Clamp air at 5.5 bar must pass from a still housing into a shaft turning at 4,000 rpm, for years, with under 50 l/min lost. A second line carries release air, at standstill only. Forty a year.

All z from the housing's rear face:

- Housing: bore 28 mm, free from a bearing at z = 8.7 to a shaft seal at 57. Clamp air enters the bore near z = 22, release air near 46.
- Shaft: 16.98 mm, hardened and ground, with cross holes for clamp air at 29 and release air at 51.5. Each lies in a shallow neck 7 mm long.
- A 4 mm pin reaches in from the housing at z = 53.5, to radius 10.5, against rotation.

The release line also reaches the bore's rear end. Shaft and bore may be slightly out of line. The air is filtered to 5 microns and oiled.

At 3.6 m/s and 5.5 bar a rubbing seal would wear, so a narrow gap holds the air. The sleeve's 17 mm bore leaves 0.02 to 0.03 mm on the diameter. Two lands, each 15 mm long, leak 4 to 14 l/min together by the laminar gap formula, and about 35 if the sleeve lies to one side.

Such a gap must follow the shaft. The outside is therefore 27.8 mm, loose in the housing, and the sleeve floats on two O-rings. Clamp air comes in between them, through a waist and four 5 mm holes, to a groove between the lands. Lands and O-rings are alike on both sides and both ends see release pressure, so air doesn't drive the sleeve along.

Four slots in the front end pass release air; one straddles the pin with 0.5 mm a side. The length is 47.5 mm, with 0.8 mm of end play.

The sleeve is turned from CuSn12, which tolerates a touch of the hardened shaft. Both lands are honed in one pass.

The model, in FreeCAD:

```python
"""Air sleeve. z = 0 at its rear end. Four holes let the clamp air in between the two honed lands, and four slots in the front end let the release air through."""

import FreeCAD as App
import Part
from FreeCAD import Vector

EDGE = 0.5  # broken edge
SLEEVE_ORING = (24, 2)
GLAND_DEEP = {5.3: 4.55, 2.65: 2.1, 2: 1.6, 1.8: 1.4, 1.5: 1.15}
GLAND_WIDE = {5.3: 6.2, 2.65: 3.6, 2: 2.8, 1.8: 2.5, 1.5: 2}
STEADY_BEARING = (15, 28, 7, 0.3)  # 6902, open, on the shaft's end and in the same housing bore as the sleeve, whose leak oils it
UNION_SEAL = (17, 25, 6)
UNION_BORE = STEADY_BEARING[1]
AIR_SLEEVE_FLOAT = 0.2
AIR_RELIEF_L, AIR_LAND_L, AIR_FEED_L, LANTERN_L = 1, 15.5, 7, 8.5  # inside, from the rear: relief, land, clamp groove, land, release lantern
LANTERN_BORE, AIR_WAIST_D, AIR_HOLE_D, AIR_SLOT_W, AIR_SLOT_L = 21, 25, 5, 5, 8
SLEEVE_ORING_Z, AIR_WAISTS = (3.5, 28), ((16.5, 15), (38.5, 13))  # outside: a waist (middle, width) under each port's drilling
AIR_FEED_Z, AIR_SLEEVE_L = AIR_RELIEF_L + AIR_LAND_L + AIR_FEED_L / 2, AIR_RELIEF_L + 2 * AIR_LAND_L + AIR_FEED_L + LANTERN_L
AXIS = Vector(0, 0, 1)


def half_section(*corners):
    """Half the section of a turned piece. A corner is (diameter, z); a third value chamfers it."""
    points = []
    for k, (d, z, *size) in enumerate(corners):
        corner = Vector(d / 2, 0, z)
        if size:
            for near_d, near_z, *_ in (corners[k - 1], corners[(k + 1) % len(corners)]):
                along = (Vector(near_d / 2, 0, near_z) - corner).normalize()
                points.append(corner + along * size[0])
        else:
            points.append(corner)
    return Part.Face(Part.makePolygon(points + points[:1]))


def groove(d, z, width, root):
    """Corners of a groove in the diameter d, in rising z."""
    return (d, z - width / 2), (root, z - width / 2), (root, z + width / 2), (d, z + width / 2)


def oring_groove(d, z, ring):
    return groove(d, z, GLAND_WIDE[ring[1]], d - 2 * GLAND_DEEP[ring[1]])


def spaced(count, start=0):
    return [start + 360 * k / count for k in range(count)]


rim, bore, end, lantern = UNION_BORE - AIR_SLEEVE_FLOAT, UNION_SEAL[0], AIR_SLEEVE_L, AIR_SLEEVE_L - LANTERN_L
sleeve = half_section(
    (LANTERN_BORE, 0), (rim, 0, EDGE), *groove(rim, *AIR_WAISTS[0], AIR_WAIST_D), *groove(rim, *AIR_WAISTS[1], AIR_WAIST_D), (rim, end, EDGE),
    (LANTERN_BORE, end), (LANTERN_BORE, lantern), (bore, lantern, EDGE), *groove(bore, AIR_FEED_Z, AIR_FEED_L, LANTERN_BORE)[::-1],
    (bore, AIR_RELIEF_L, EDGE), (LANTERN_BORE, AIR_RELIEF_L)).revolve(Vector(), AXIS, 360)
for z in SLEEVE_ORING_Z:
    sleeve = sleeve.cut(half_section(*oring_groove(UNION_BORE, z, SLEEVE_ORING)).revolve(Vector(), AXIS, 360))
for angle in spaced(4):
    hole = Part.makeCylinder(AIR_HOLE_D / 2, rim, Vector(0, 0, AIR_FEED_Z), Vector(1, 0, 0))
    sleeve = sleeve.cut(hole.rotated(Vector(), AXIS, angle))
for angle in (0, 90):
    slot = Part.makeBox(2 * rim, AIR_SLOT_W, AIR_SLOT_L, Vector(-rim, -AIR_SLOT_W / 2, end - AIR_SLOT_L))
    sleeve = sleeve.cut(slot.rotated(Vector(), AXIS, angle))

result = sleeve.removeSplitter()
Part.show(result)
```
